Two upright hinge pins of 14 mm hold the left side of a steam steriliser's door, and this part ties both to the steel ring round the chamber's mouth, 437 mm across and welded to it. From the ring's axis and the front plate's face, the pins stand 234 mm left, 30 mm forward and 125 mm above and below; each passes through a door tongue that needs 28 mm of height with its shims, pulls forward with 9.7 kN at 2.8 bar, and at 100 degrees open must stop with its heel, 21 mm from the pin, on a face 17 mm behind the pin. The front plate is 2 mm thick, gives a window 32 mm wide and 48 mm high at each pin, and is screwed on with M5 at a radius of 231 mm, level with the axis and 45 degrees above and below; insulation begins 45.5 mm back, and 400 are made a year.

At the height of the pins the ring has already curved away, and each pin stands 55 mm outside it. The load therefore bends an arm: 9.7 kN × 55 mm on a root 45 mm high and 29.5 mm deep gives 82 MPa, which cast 316 bears, and which welds to the ring without trouble.

I join both forks with a bow that follows the ring over 98 degrees. It spreads the weld, keeps the forks in step and gives metal for the three M5 threads. Built from plates this would be many small welds; cast, it is one piece, and ears, roots and bow blend into each other. At a sharp inside corner a casting tears as it cools and cracks start under load, so these corners have radii: 5 mm between arms and bow, and 1.5 mm inside the forks and at their feet toward the ring, where the plate's window leaves only 2 mm. On the side toward the other fork the window leaves 1.5 mm, and the foot's radius is 1 mm; both clear the plate by 0.5 mm. Inside a fork 26 mm of the floor's height stays flat, and the tongue's heel, 25 mm high without bush flange and shims, lands there.

Each fork is 45 mm high with a gap of 29 mm, which leaves two ears of 8 mm. Beside the pin an ear has 14 × 8 mm of metal and sees 43 MPa. The fork's floor lies 17 mm behind the pin and stops the door's heel. Welding moves things, so the 14 mm holes are reamed in line afterwards.

CAD program (OpenSCAD, mm):

```openscad
// Hinge yoke.

$fn = 96;
RING_FN = 720;
eps = 0.01;

PLATE = 2;
AX = 301;
RING_R = 218.5;
YOKE_BACK = 31.5;
RING_SCREW_R = 231;
BEAM_DZ = 125;
FORK_GAP = 29;
FORK_H = 45;
EAR_R = 14;
HINGE = [67, -30];
PIN_HOLE = 14;
FORK_FLOOR = 17;
BACK_FILLET = 8;
ARM_FILLET = 5;     // between arms and bow
FORK_FILLET = 1.5;  // inside the forks, and at their feet toward the ring
FOOT_FILLET = 1;    // at their feet toward the other fork, where the window is closer

x = AX - HINGE.x;
inner = x - EAR_R;
outer = x + EAR_R;
floor_y = HINGE.y + FORK_FLOOR;

function polar(r, angle) = [r * cos(angle), r * sin(angle)];

// A cylinder along +y, from start to end.
module rod_y(d, start, end) {
    translate([0, start, 0])
        rotate([-90, 0, 0])
            cylinder(d = d, h = end - start);
}

// A cylinder along +x, from start to end.
module rod_x(d, start, end) {
    translate([start, 0, 0])
        rotate([0, 90, 0])
            cylinder(d = d, h = end - start);
}

// The bow from the front, with the arms' roots; the two offsets round the inside corners only.
module bow_profile() {
    offset(r = -ARM_FILLET)
        offset(delta = ARM_FILLET) {
            intersection() {
                circle(RING_SCREW_R + 11, $fn = RING_FN);
                polygon([[0, 0], polar(400, -49), polar(400, 49)]);
            }
            for (z = [-BEAM_DZ, BEAM_DZ])
                translate([150, z - FORK_H / 2])
                    square([x - 150, FORK_H]);
        }
}

module bow() {
    translate([0, YOKE_BACK, 0])
        rotate([90, 0, 0])
            linear_extrude(YOKE_BACK - PLATE)
                bow_profile();
}

module beam_profile() {
    polygon(concat(
        [[150, PLATE]],
        [for (i = [0:24])
            [inner - FORK_FILLET, PLATE - FORK_FILLET] + polar(FORK_FILLET, 90 - i * 90 / 24)],
        [[inner, floor_y], [outer, floor_y]],
        [for (i = [0:24])
            [outer - BACK_FILLET, YOKE_BACK - BACK_FILLET] + polar(BACK_FILLET, i * 90 / 24)],
        [[150, YOKE_BACK]]
    ));
}

module ear_profile() {
    hull() {
        translate([x, HINGE.y])
            circle(EAR_R);
        translate([inner, HINGE.y])
            square([2 * EAR_R, PLATE - HINGE.y]);
    }
}

module fork() {
    translate([0, 0, -FORK_H / 2])
        linear_extrude(FORK_H)
            beam_profile();
    for (z = [FORK_GAP / 2, -FORK_H / 2])
        translate([0, 0, z])
            linear_extrude((FORK_H - FORK_GAP) / 2)
                ear_profile();
    // round corners between floor and ears
    difference() {
        translate([inner, floor_y - FORK_FILLET, -FORK_GAP / 2 - eps])
            cube([2 * EAR_R, FORK_FILLET + eps, FORK_GAP + 2 * eps]);
        hull()
            for (side = [-1, 1])
                translate([0, floor_y - FORK_FILLET, side * (FORK_GAP / 2 - FORK_FILLET)])
                    rod_x(2 * FORK_FILLET, inner - 1, outer + 1);
    }
}

// The round corner between the upper fork's underside and the front of the bow.
module foot() {
    under = BEAM_DZ - FORK_H / 2;
    difference() {
        intersection() {
            translate([0, 0, under - FOOT_FILLET])
                linear_extrude(FOOT_FILLET + eps)
                    beam_profile();
            translate([0, PLATE + eps, 0])
                rotate([90, 0, 0])
                    linear_extrude(FOOT_FILLET + eps)
                        bow_profile();
        }
        translate([0, PLATE - FOOT_FILLET, under - FOOT_FILLET])
            rod_x(2 * FOOT_FILLET, 100, outer + 1);
    }
}

// A bow that is welded round the ring, with two forks for upright pins. x counts outward from the vessel's axis.
module yoke() {
    difference() {
        union() {
            bow();
            for (z = [-BEAM_DZ, BEAM_DZ])
                translate([0, 0, z])
                    fork();
            for (m = [0, 1])
                mirror([0, 0, m])
                    foot();
        }
        rod_y(2 * RING_R + 0.4, 0, 50, $fn = RING_FN);
    }
}

difference() {
    mirror([1, 0, 0])
        yoke();

    translate([-x, HINGE.y, -200])
        cylinder(d = PIN_HOLE, h = 400);

    for (i = [3:5]) {
        spot = polar(RING_SCREW_R, 45 * i);
        translate([spot.x, 0, spot.y]) {
            rod_y(5, PLATE - eps, PLATE + 13);
            rod_y(4.2, PLATE - eps, PLATE + 16);
        }
    }
}
```
